Hang a dome camera and a lamp beside a robot's boom, one set on each side, from a single part design.

A camera bar crosses the boom. It is 40 mm wide and 16 mm thick and ends 180 mm from the boom's centre. Put zero at the bar's middle on its underside, x outward, y forward.

- Bar: M8 clearance holes at x = 130 and 165, y = 0, counterbored from above.
- Dome: 120 mm in diameter, 1.4 kg, centred at x = 302, y = −70. It hangs from a flat seat by four M5 threads on an 80 mm circle, and its cable leaves upward through the middle.
- Lamp: points forward from x = 302, y = 65, on an M8 stud 10 mm long.

The boom can be knocked; allow 5 g. Outdoors, 24 a year.

A flat plate reaches every point, since bar, dome and lamp can share one level. It is milled from 22 mm 6061-T6.

Strength doesn't set that thickness. At 5 g the dome pulls 69 N, 122 mm beyond the bar's end, and the 1.3 kg of plate out there pull 64 N at 105 mm: 8.4 + 6.7 = 15.1 N m on a 40 × 22 section is about 5 N/mm². The lamp's stud sets it. It screws into the front edge, where 22 mm leaves 7 mm above and below the M8 thread.

The plate starts as a strip as wide as the bar and swells to a 126 mm head, so the dome's top is covered with 3 mm over. A 44 mm tongue runs forward to the lamp. A 40 mm hole passes the cable.

The bar's screws go into two M8 threads cut right through, and the dome's screws into plain holes. The lamp's thread lies at mid-thickness. The part is therefore the same from both faces, and turned over it serves the other side.

The part in FreeCAD (millimetres):

```python
"""Dome arm, as it hangs on the right. The brief's zero lies at (0, 85, 145); z is up."""

import math
import FreeCAD as App
import Part
from FreeCAD import Vector

Y = Vector(0, 1, 0)
Z = Vector(0, 0, 1)
METRIC = {3: (0.5, 3.4, 6.5, 5.5, 2.5), 4: (0.7, 4.5, 8.5, 7, 3), 5: (0.8, 5.5, 9.5, 8.5, 4), 6: (1, 6.6, 11, 10, 5),
          8: (1.25, 9, 14.5, 13, 6), 10: (1.5, 11, 17.5, 16, 8), 12: (1.75, 13.5, 20, 18, 10)}
BOOM_W = 100
BOOM_Z = 95
BOOM_TOP = BOOM_Z + BOOM_W / 2
BOOM_RIBS = (85, 285)
DOME_AT = (302, 15)
DOME_D = 120
DOME_ARM_T = 22
DOME_PCD = 80


def polar(r, angle):
    return r * math.cos(math.radians(angle)), r * math.sin(math.radians(angle))


def circle_of(pcd, count, start=0):
    return [polar(pcd / 2, start + k * 360 / count) for k in range(count)]


def outline(points, z):
    """A polygon; a third number rounds that corner."""
    flat = [Vector(p[0], p[1], z) for p in points]
    corners = []
    for i, p in enumerate(points):
        at = flat[i]
        if len(p) < 3:
            corners.append([at])
            continue
        size = p[2]
        back = (flat[i - 1] - at).normalize()
        ahead = (flat[(i + 1) % len(flat)] - at).normalize()
        half = back.getAngle(ahead) / 2
        inward = (back + ahead).normalize()
        run = size / math.tan(half)
        corners.append([at + back * run, at + inward * (size / math.sin(half) - size), at + ahead * run])
    edges = []
    for corner, following in zip(corners, corners[1:] + corners[:1]):
        if len(corner) == 3:
            edges.append(Part.Arc(*corner).toShape())
        edges.append(Part.LineSegment(corner[-1], following[0]).toShape())
    return Part.Face(Part.Wire(edges))


def holes(points, way, d, depth):
    return [Part.makeCylinder(d / 2, depth, p, way) for p in points]


def tapped(points, way, size, depth, through=False):
    cutters = holes(points, way, size, depth)
    if not through:
        cutters += holes(points, way, size - METRIC[size][0], depth + 2.5 * METRIC[size][0])
    return cutters


DOME_ARM_BOLTS = [Vector(x, BOOM_RIBS[0], BOOM_TOP) for x in (130, 165)]
DOME_BOLTS = [Vector(DOME_AT[0] + x, DOME_AT[1] + y, BOOM_TOP) for x, y in circle_of(DOME_PCD, 4, 45)]
DOME_LAMP_Y = 150

(x, y), r, bar = DOME_AT, DOME_D / 2 + 3, BOOM_RIBS[0]
profile = outline([(112, bar - 20, 5), (x - r - 22, bar - 20, 20), (x - r, y - r, 50), (x + r, y - r, r - 1), (x + r, y + r, 30), (x + 22, bar + 20, 20), (x + 22, DOME_LAMP_Y), (x - 22, DOME_LAMP_Y),
                   (x - 22, bar + 20, 15), (112, bar + 20, 5)], BOOM_TOP - DOME_ARM_T)
arm = profile.extrude(Z * DOME_ARM_T)

cutters = holes([Vector(x, y, BOOM_TOP)], -Z, 40, DOME_ARM_T)
cutters += holes(DOME_BOLTS, -Z, METRIC[5][1], DOME_ARM_T)
cutters += tapped(DOME_ARM_BOLTS, -Z, 8, DOME_ARM_T, through=True)
cutters += tapped([Vector(x, DOME_LAMP_Y, BOOM_TOP - DOME_ARM_T / 2)], -Y, 8, 14)
for cutter in cutters:
    arm = arm.cut(cutter)

result = arm.removeSplitter()
Part.show(result)
```
